- Holds the tops of a batch of test tubes still while their lower ends are shaken. It slides on two posts and swings aside on one.
- Positions in mm from its centre.
- Guide bosses at (±175.5, 0): 44 across above the plate, with a neck 32 across that reaches 25 down from the plate's top. They must stay square to it for good.
- A foam pad, 305 x 178 x 25, covers the middle of the underside.
- The tubes push the pad's lower face sideways with 93 N, in a turning direction.
- Swung aside, the whole assembly, 13 N, hangs from one boss. Users lift it by hand.
- Clamping knobs turn beyond each end and dip below the plate's top from 211 outward.
- 1,200 a year; wiped with detergent and 70% ethanol.

Because users lift this plate and it hangs from one end, it is made of aluminium, 5 mm thick, and weighs about 0.84 kg. In steel it would weigh 2.4 kg and more than double the load on the one post.

Hanging from one boss, the narrowest section, beside the hole, is about 65 mm wide and sees 6 x 13 x 175.5 / (65 x 5²) = 8.4 MPa. That is low even for 6061 softened by welding.

The outline is laser cut, which needs no tool at 1,200 a year. The middle is 307 x 180 mm, 1 mm larger than the pad all round. From there the sides run in to a 23 mm radius at each end, 1 mm outside the boss. This drops corners that would carry nothing.

The holes are 32.3 mm, so they centre the 32 mm necks for welding from below. The pad's edge stays 7 mm from the necks and leaves room for the bead. Powder coating follows the welding.

CAD program (CadQuery, mm):

```python
"""Top plate."""

import math
import cadquery as cq

POST_SPAN = 351
POST_X = POST_SPAN / 2
PLATE_W = 307
PLATE_D = 180
PLATE_T = 5
PLATE_TIP_R = 23
NECK_D = 32

corner = (PLATE_W / 2 - POST_X, PLATE_D / 2)
turn = math.atan2(corner[1], corner[0]) - math.acos(PLATE_TIP_R / math.hypot(*corner))
tangent = (POST_X + PLATE_TIP_R * math.cos(turn), PLATE_TIP_R * math.sin(turn))

plate = (
    cq.Workplane("XY")
    .moveTo(-PLATE_W / 2, PLATE_D / 2)
    .lineTo(PLATE_W / 2, PLATE_D / 2)
    .lineTo(tangent[0], tangent[1])
    .threePointArc((POST_X + PLATE_TIP_R, 0), (tangent[0], -tangent[1]))
    .lineTo(PLATE_W / 2, -PLATE_D / 2)
    .lineTo(-PLATE_W / 2, -PLATE_D / 2)
    .lineTo(-tangent[0], -tangent[1])
    .threePointArc((-POST_X - PLATE_TIP_R, 0), (-tangent[0], tangent[1]))
    .close()
    .extrude(PLATE_T)
    .edges("|Z and (>Y or <Y)")
    .fillet(6)
    .faces(">Z")
    .workplane(origin=(0, 0, PLATE_T))
    .rarray(POST_SPAN, 1, 2, 1)
    .hole(NECK_D + 0.3)
)

result = plate
```
